A robot arm's belt and rails need a dust cover. This is its side panel, used on both sides. Distances run outwards from the arm's mounting face, heights up from its underside.

- A folded top sheet, 1.5 mm thick, is welded along the panel's upper edge. Its inside is level at 353.5 mm out to 1,630 mm, slopes down to 179.5 mm at 1,761, then drops straight.
- The panel covers the arm down to its underside.
- The arm is bolted to a carriage plate, which stands out 35 mm past the panel at the mounting face.
- At the far end the top sheet's drop is screwed flat against the arm's front plate.
- The arm wall lies 1.5 mm inside the panel, with soft washers between.
- It has M5 threads at 30.5 mm, heights 120, 220 and 320, and six more from 67.5 mm at 330 mm pitch, height 40.
- Arm and cover are both welded, so their holes won't agree exactly.
- The cover comes off for service and is lifted by hand.
- 80 panels a year.

The top sheet and the arm fix this panel's outline and hole positions. What remains is the sheet and how the holes absorb welding error.

I use 1.5 mm DC01, the same thickness as the top sheet, so the seam can be welded evenly and ground flush. The panel weighs 7.2 kg. Two of them and the top sheet, 280 mm wide and 6.3 kg, make a cover of about 21 kg, so two people must lift it off. It is laser-cut flat and needs no folds, since the welded top stiffens the upper edge and nine screws hold the rest. The corners at both ends of the slope get a 1.5 mm radius to follow the bends in the top sheet.

The holes are 6.6 mm for M5 screws. That gives 0.8 mm of float in every direction, and a 9.5 mm button head still covers the hole. With its end at the mounting face, the panel touches the carriage plate just as the top sheet meets the arm's front plate, and a cover welded slightly long can't seat at the front. So the panel ends 2 mm short of the carriage plate. The top sheet has to end there too, and I ask its designer to cut it back by the same 2 mm. The front plate then sets the cover lengthways, and the float takes up the error between the holes. Being flat and without a hand, one panel serves both sides.

CAD program (CadQuery, mm):

```python
"""Hood side. x = 0 lies 237.5 mm behind the arm's mounting face, and outwards is -x; y is the height from the arm's underside."""

import math
import cadquery as cq


def grid(xs, ys):
    return [(x, y) for x in xs for y in ys]


def row(count, pitch, middle=0):
    return [middle + (k - (count - 1) / 2) * pitch for k in range(count)]


CLEAR = {3: 3.4, 4: 4.5, 5: 5.5, 6: 6.6, 8: 9, 10: 11, 12: 13.5, 16: 17.5}
SKIM = 0.5  # ground off a plate where rails or their blocks seat
RAIL_CHOCK_T = 3
MAST_X = 300
FACE_X = -MAST_X / 2
PAD_T = 10
LIFT_SEAT = PAD_T + RAIL_CHOCK_T
BLOCK = {35: (55, 7.5, 70, 112, 80, 50, 12), 25: (40, 5.5, 48, 84, 58, 35, 8)}
ARM_H = 355
NOSE_X = -2000
NOSE_H = 180
NOSE_SLOPE = 53
CARRIAGE_T = 20 - SKIM
CARRIAGE_BACK = FACE_X - LIFT_SEAT - BLOCK[35][0]
ROOT_X = CARRIAGE_BACK - CARRIAGE_T
HOOD_T = 1.5
HOOD_END_GAP = 2  # to the carriage plate, so a cover welded long still seats at the front
HOOD_SCREWS = grid(row(6, 330, -1130), [40]) + grid([-268], row(3, 100, 220))


def nose_corners(inset):
    """The upper and the lower end of the nose's slope, that far inside the hood's outer face."""
    slope = math.radians(NOSE_SLOPE)
    upper = (NOSE_X + (ARM_H - NOSE_H) / math.tan(slope) + inset * math.tan(slope / 2), ARM_H - inset)
    return upper, (NOSE_X + inset, NOSE_H - inset * math.tan(math.pi / 4 - slope / 2))


def make_hood_side():
    end = ROOT_X - HOOD_END_GAP
    upper, lower = nose_corners(HOOD_T)
    return (
        cq.Workplane("XY")
        .polyline([(end, 0), (end, upper[1]), upper, lower, (lower[0], 0)])
        .close()
        .extrude(HOOD_T)
        .edges("|Z and (not >X) and (not <Y)")
        .fillet(HOOD_T)
        .pushPoints(HOOD_SCREWS)
        .circle(CLEAR[6] / 2)  # wide for M5, since both sides are weldments
        .cutBlind(HOOD_T)
    )


result = make_hood_side()
```
